We need 320 a year of a support that holds a formed plastic hood 60 mm above a 3 mm metal deck, and passes a carrying handle's pull down into that deck. An M6 screw comes up through the deck and reaches 9 mm beyond it; another comes down through handle and hood, through a 6.6 mm hole, and reaches 11 mm below the hood. Four people carry the 106 kg aircraft, and one support may have to take a whole handle's share with a jerk, 520 N upward; rain gets at it.

The pull must go from screw to screw without loading the hood, so a solid post with a thread in each end is the simplest answer. It is turned from 16 mm round bar in 6061, faced to 60 mm.

Each end is tapped M6 for 15 mm in an 18 mm hole. The screws use 9 and 11 mm of that, so neither bottoms before it clamps. The two holes leave 24 mm of solid metal between them.

520 N on an M6 screw's 20 mm² is only 26 MPa, so strength doesn't set the diameter. The plastic does: inside the 0.5 mm chamfer the end still gives the hood a 15 mm seat round its 6.6 mm hole, about 140 mm².

The model, in FreeCAD:

```python
"""Hood post."""

import FreeCAD as App
import Part
from FreeCAD import Vector

POST_D = 16
POST_L = 60
CORE = {3: 2.5, 4: 3.3, 5: 4.2, 6: 5, 8: 6.8}
Z = Vector(0, 0, 1)


def drilled(holes):
    """The room that drills and taps leave."""
    tools = []
    for at, way, d, depth, thread in holes:
        down = way * -1
        tools.append(Part.makeCylinder(d / 2, thread or depth, at, down))
        if 0 < thread < depth:
            tools.append(Part.makeCylinder(CORE[d] / 2, depth, at, down))
    return tools


# at, way, d, depth, thread; way: out of the mouth; thread: tapped depth
POST_HOLES = [(Vector(0, 0, POST_L), Z, 6, 18, 15), (Vector(0, 0, 0), Z * -1, 6, 18, 15)]

post = Part.makeCylinder(POST_D / 2, POST_L)
post = post.makeChamfer(0.5, [e for e in post.Edges if isinstance(e.Curve, Part.Circle)])
post = post.cut(drilled(POST_HOLES)).removeSplitter()

result = post
Part.show(result)
```
